This piece closes the tank's top and carries burner, igniter and cage. Heights are from the tank's top face, positions from the axis.

- Tank: 0.91 mm sheet with a 61.1 mm hole.
- Cage: M70 × 2 internal thread from 1 to 8.35; it must seat at 12.5, with a 64 mm bore above.
- Lock: a 3 mm radial nose at height 12, 126 degrees from the x axis with the cage seated, its tip at radius 32, drawn back to 33.9. It must block opening only.
- Glass holder: flat at 16; its 46.7 mm pilot reaches 4.2 down, with a 1 mm bend between.
- Wick tube: 7.94 mm, on the axis; 7 mm wick.
- Screw guide at (9.0, −6.3): 6.8 mm spigot from 3 to 10.
- Igniter well: 38.4 × 10 slot shape along x, centred (1.0, 10.2), wall 0.46, rim at 6.
- Filler plug at (−8.3, −11.9): M12 × 1, 15 mm washer.

Loads: 150 N lift, 135 N clamping, 10 N m on the lock. Fuel-tight; 8,000 yearly.

Many seats in one piece point to a hot stamping in CW617N brass, turned, milled and drilled from both sides. Brass solders well and resists benzine.

The floor is 7 mm thick, from 3 to 10 mm, so the screw guide's spigot ends flush. A hollow below saves metal. The wick tube gets a counterbore 8 mm wide and 6 mm deep. The well's slot narrows at 6 mm, and that step stops its rim. The filler's 15.5 mm seat, sunk 2.3 mm, centres the washer.

Outside, the thread engages for about 3.5 turns before the cage seats on a 67 mm band at 12.5 mm. Ten notches are cut 3 mm deep into that band, and the nose reaches 1.5 mm into them. Each has a ramp for closing and a steep face against opening. At 36 degrees apart they are only 0.2 mm of thread lift from one another.

The collar's recess is 47 mm wide. Its mouth is rounded to 1.5 mm to clear the holder's 1 mm bend.

The part in CadQuery (millimetres):

```python
"""Deck."""

from math import cos, radians, sin
import cadquery as cq

SOLDER = 0.05  # gap of a soldered lap
BRASS_T, BRASS_R = 0.46, 1  # sheet and inside radius of the thin brass pressings
CAGE_THREAD = 70
THREAD_H = 10
SPIGOT_R, SPIGOT_H, HOLLOW_R, WEB_Z, FLOOR_H = 30.5, 7.5, 28, 3, 10
BAND_R, STOP_H = 33.5, 12.5  # the cage is screwed down until it seats on the notched band
COLLAR_R, COLLAR_H, RECESS_R = 30.4, 16, 23.5
RECESS_EDGE = BRASS_R + 0.5  # the recess's mouth is rounded clear of the glass holder's bend
NOTCHES, NOTCH_ROOT, NOTCH_FACE, NOTCH_R, NOTCH_L = 10, 30.5, 1.7, 1.6, 15
DECK_OUTSIDE = [(SPIGOT_R - 0.5, -SPIGOT_H), (SPIGOT_R, 0.5 - SPIGOT_H), (SPIGOT_R, 0), (BAND_R + 0.2, 0), (CAGE_THREAD / 2, 1.3),
                (CAGE_THREAD / 2, THREAD_H - 1.5), (BAND_R, THREAD_H), (BAND_R, STOP_H - 0.2), (BAND_R - 0.2, STOP_H),
                (COLLAR_R, STOP_H, 0.4), (COLLAR_R, COLLAR_H - 0.3), (COLLAR_R - 0.3, COLLAR_H)]
FILLER_THREAD = 12
FILLER_AT = 14.5
FILLER_ANGLE = 235
FILLER_SEAT = 15.5
FILLER_SINK = 2.3
WICK_D = 7
WICK_TUBE_HOLE = 8
WICK_TUBE_SEAT = 6
GUIDE_SPIGOT = 6.8
SCREW_OFFSET = 11
SCREW_ANGLE = -35
IGNITER_X = -7.5
IGNITER_Y = 10.2
WELL_L, WELL_W, WELL_H, WELL_DEPTH, WELL_AT = 38.4, 10, 19, 23, (IGNITER_X + 8.5, IGNITER_Y)  # its rim stops on a step in the deck's slot
LOCK_ANGLE = 126


def turned(rows):
    """A round piece from its half section in XZ, with rounded corners."""
    body = cq.Workplane("XZ").polyline([row[:2] for row in rows]).close().revolve(360, (0, 0, 0), (0, 1, 0))
    for r, z, rounding in [row for row in rows if len(row) > 2]:
        body = (
            body.edges("%CIRCLE")
            .filter(lambda e: abs(e.radius() - r) < 1e-3 and abs(e.Center().z - z) < 1e-3)
            .fillet(rounding)
        )
    return body


def polar(radius, angle):
    return radius * cos(radians(angle)), radius * sin(radians(angle))


GUIDES = [polar(SCREW_OFFSET, SCREW_ANGLE), (IGNITER_X, IGNITER_Y)]
FILLER = polar(FILLER_AT, FILLER_ANGLE)

inside = [(RECESS_R, COLLAR_H, RECESS_EDGE), (RECESS_R, FLOOR_H, 0.4), (0, FLOOR_H), (0, WEB_Z), (HOLLOW_R, WEB_Z, 0.4), (HOLLOW_R, -SPIGOT_H)]
part = (
    turned(DECK_OUTSIDE + inside)
    .copyWorkplane(cq.Workplane("XY", origin=(0, 0, FLOOR_H)))
    .pushPoints([(0, 0)])
    .cboreHole(WICK_D, WICK_TUBE_HOLE, WICK_TUBE_SEAT)
    .pushPoints([FILLER])
    .cboreHole(FILLER_THREAD, FILLER_SEAT, FILLER_SINK, FLOOR_H)
    .pushPoints([GUIDES[0]])
    .hole(GUIDE_SPIGOT + 2 * SOLDER)
)
for inset, height in ((-SOLDER, FLOOR_H - WELL_DEPTH + WELL_H), (BRASS_T, FLOOR_H)):
    part = part.cut(
        cq.Workplane("XY").center(*WELL_AT).slot2D(WELL_L - 2 * inset, WELL_W - 2 * inset).extrude(height)
    )

# ratchet notches: a ramp to close, a steep face against opening
notch = (
    cq.Workplane("XY")
    .box(NOTCH_L, NOTCH_L + NOTCH_FACE, COLLAR_H, centered=False)
    .translate((0, -NOTCH_L, 0))
    .edges("|Z and <X and >Y")
    .fillet(NOTCH_R)
    .val()
)
notches = (
    cq.Workplane("XY", origin=(0, 0, THREAD_H))
    .polarArray(NOTCH_ROOT, LOCK_ANGLE, 360, NOTCHES)
    .eachpoint(lambda loc: notch.moved(loc), useLocalCoordinates=True)
)

result = part.cut(notches)
```
